This is the outer body of a small pan-tilt camera head: a round tube between a bottom plate and a deck. It carries the head, up to 1 kg, standing or hanging, and is the surface people see and hold.

Datum is the lower end face. The deck's rim sits 74 mm above it. Bottom plate and deck are 80 mm across, and each has a spigot of 69.92 mm, 2 mm long, and three M2.5 × 8 screws on a radius of 37.5 mm that reach at most 6.8 mm into the tube. Each three are evenly spaced. Seen from above and counted anticlockwise from the right, with the rear at 90°, one of the deck's screws is at 75°, one of the bottom plate's at 62°, and the control cable at 75°. The finished drive unit is lowered in from above and reaches 34.5 mm from the axis.

A 5 mm control cable leaves at the rear, 9 mm above the datum, through a rubber grommet that needs an 8 mm hole and a 12 mm flat round it. Keep the tube under 180 g. Quantity: 20 a year.

Two needs pull against each other: the ends need enough wall for M2.5 threads, and the tube must stay under 180 g. A plain 5 mm wall would weigh about 235 g. So the tube is turned from 6063 with a 70 mm bore at both ends and a 76 mm bore between, which leaves 2 mm of wall in the middle and brings it to about 157 g.

The thick lands are 18 mm high below and 11 mm above. Each takes three threads 7.5 mm deep, centred in the 5 mm wall. The lower land is the taller because the cable entry lies in it: its 12 mm spot face reaches 15 mm up. The spot is cut to 37 mm from the axis, which gives the grommet a flat and leaves 2 mm of wall at the 8 mm hole.

Ramps 3 mm long join the two bores. Chamfers of 0.5 mm lead the spigots in. The tube is anodised black.

The model, in OpenSCAD:

```openscad
// Base tube.

$fn = 96;
eps = 0.01;

PITCH = 0.45;  // M2.5, ISO 261 coarse
EDGE = 0.3;
LEAD_IN = 0.5;
BODY_D = 80;
TUBE_H = 74;
// thinned between the screw lands
TUBE_BORE = 70;
TUBE_WALL = 2;
TUBE_WAIST = [18, 63];
TUBE_RAMP = 3;
BOTTOM_T = 5;
TUBE_Z = BOTTOM_T;
RIM_SCREW_R = 37.5;
RIM_THREAD = 7.5;
DECK_SCREW_A = -45;
BOTTOM_SCREW_A = -58;
// cable entry
ENTRY_A = 75;
ENTRY_Z = 14;
ENTRY_D = 8;
ENTRY_SPOT_D = 12;
ENTRY_SPOT_R = 37;

module three(radius, first) {
    for (k = [0:2])
        rotate([0, 0, first + 120 * k])
            translate([radius, 0, 0])
                children();
}

// Goes down from z = 0.
module blind_hole(d, depth) {
    translate([0, 0, -depth])
        cylinder(d = d, h = depth + eps);
}

function tap_drill_depth(thread) = thread + 3 * PITCH;

module tapped_hole(d, thread) {
    blind_hole(d, thread);
    blind_hole(d - PITCH, tap_drill_depth(thread));
}

module tube_profile() {
    bore = TUBE_BORE / 2;
    body = BODY_D / 2;
    waist = body - TUBE_WALL;
    polygon([
        [bore + LEAD_IN, 0],
        [body - EDGE, 0],
        [body, EDGE],
        [body, TUBE_H - EDGE],
        [body - EDGE, TUBE_H],
        [bore + LEAD_IN, TUBE_H],
        [bore, TUBE_H - LEAD_IN],
        [bore, TUBE_WAIST[1]],
        [waist, TUBE_WAIST[1] - TUBE_RAMP],
        [waist, TUBE_WAIST[0] + TUBE_RAMP],
        [bore, TUBE_WAIST[0]],
        [bore, LEAD_IN]
    ]);
}

module cable_entry() {
    rotate([0, 0, ENTRY_A])
        translate([0, 0, ENTRY_Z - TUBE_Z])
            rotate([0, 90, 0]) {
                translate([0, 0, BODY_D / 2 - 10])
                    cylinder(d = ENTRY_D, h = 11);
                translate([0, 0, ENTRY_SPOT_R])
                    cylinder(d = ENTRY_SPOT_D, h = BODY_D / 2 - ENTRY_SPOT_R + 1);
            }
}

difference() {
    rotate_extrude($fn = 360)
        tube_profile();

    translate([0, 0, TUBE_H])
        three(RIM_SCREW_R, DECK_SCREW_A)
            tapped_hole(2.5, RIM_THREAD);

    three(RIM_SCREW_R, BOTTOM_SCREW_A)
        rotate([180, 0, 0])
            tapped_hole(2.5, RIM_THREAD);

    cable_entry();
}
```
